Carries 16 N·m from a hand lever down to the ball of a vacuum valve. Heights are from the ball's centre.

- Ball: slot 6 mm wide, floor at 14.5 mm, top flat at 19 mm. The stem may sink 0.9 mm and must not touch either.
- Bushes of 12.03 mm bore at 21 to 23.5 mm and 37.8 to 40.3 mm. The lower one, 15.45 mm outside, takes upward thrust.
- A 9.5 × 1.5 O-ring seals in a 12.2 mm bore between 24 and 26.5 mm; packing of 11.95 mm bore lies above it.
- Lever: 3 mm thick, underside at 40.5 mm, hole 12.2 mm with flats 8.2 mm apart, square to the ball's slot. An M12 nut and a 2.5 mm washer clamp it.
- Must not blow out at 6 bar.
- Goes in sideways through a 42 mm bore, then up.
- Air and nitrogen at −20 to 80 °C, baked at 100 °C; 3,000 a year.

Blow-out is prevented by shape: a 15 mm collar under the lower bush, with the stem fitted from inside. Fitting it through a 42 mm bore limits the length, so it runs from 15.5 to 55 mm, 39.5 mm in all. The nut's last 1.8 mm stays empty.

The tang is 5.8 mm thick and as wide as the collar. At 16 N·m its torsion is about 16,000 / (0.26 × 15 × 5.8²) = 122 MPa. Annealed 316 would yield there, so I use 17-4PH, turned from bar with tang and flats milled.

The collar's underside at 20 mm and the tang's end at 15.5 mm each start 1 mm clear of the ball.

The O-ring groove has a 9.9 mm root and is 2 mm wide, which squeezes the cord by about 22%. The running length is 11.95 mm. Above 40.5 mm, flats 8 mm apart drive the lever, and the ledges they leave carry it against the nut.

CAD program (CadQuery, mm):

```python
"""Stem."""

import cadquery as cq

PLAY = 0.05
BALL_TOP = 19
SLOT_W = 6
SLOT_Z = 14.5
STEM_D = 12
STEM_AF = 8
STEM_CHAMFER = 1
STEM_TOP, TANG_W, SHOULDER_D = 55, SLOT_W - 0.2, 15
TANG_Z, SHOULDER_Z, THRUST_Z = SLOT_Z + 1, BALL_TOP + 1, 21
ORING_Z = 25.3
ORING_ROOT = 9.9
ORING_W = 2
LEVER_Z = 40.5

stem = (
    cq.Workplane("XY", origin=(0, 0, TANG_Z))
    .circle(SHOULDER_D / 2)
    .extrude(THRUST_Z - TANG_Z)
    .faces(">Z")
    .workplane()
    .circle((STEM_D - PLAY) / 2)
    .extrude(LEVER_Z - THRUST_Z)
    .faces(">Z")
    .workplane()
    .circle(STEM_D / 2)
    .extrude(STEM_TOP - LEVER_Z)
    .faces(">Z")
    .edges()
    .chamfer(STEM_CHAMFER)
)

# O-ring groove, tang and lever flats
groove = (
    cq.Workplane("XY", origin=(0, 0, ORING_Z))
    .circle(STEM_D / 2)
    .circle(ORING_ROOT / 2)
    .extrude(ORING_W / 2, both=True)
)
tang_sides = (
    cq.Workplane("XY", origin=(0, 0, TANG_Z))
    .rarray(1, TANG_W + SHOULDER_D, 1, 2)
    .rect(2 * SHOULDER_D, SHOULDER_D)
    .extrude(SHOULDER_Z - TANG_Z)
)
lever_flats = (
    cq.Workplane("XY", origin=(0, 0, LEVER_Z))
    .rarray(STEM_AF + STEM_D, 1, 2, 1)
    .rect(STEM_D, 2 * STEM_D)
    .extrude(STEM_TOP - LEVER_Z)
)

result = stem.cut(groove).cut(tang_sides).cut(lever_flats)
```
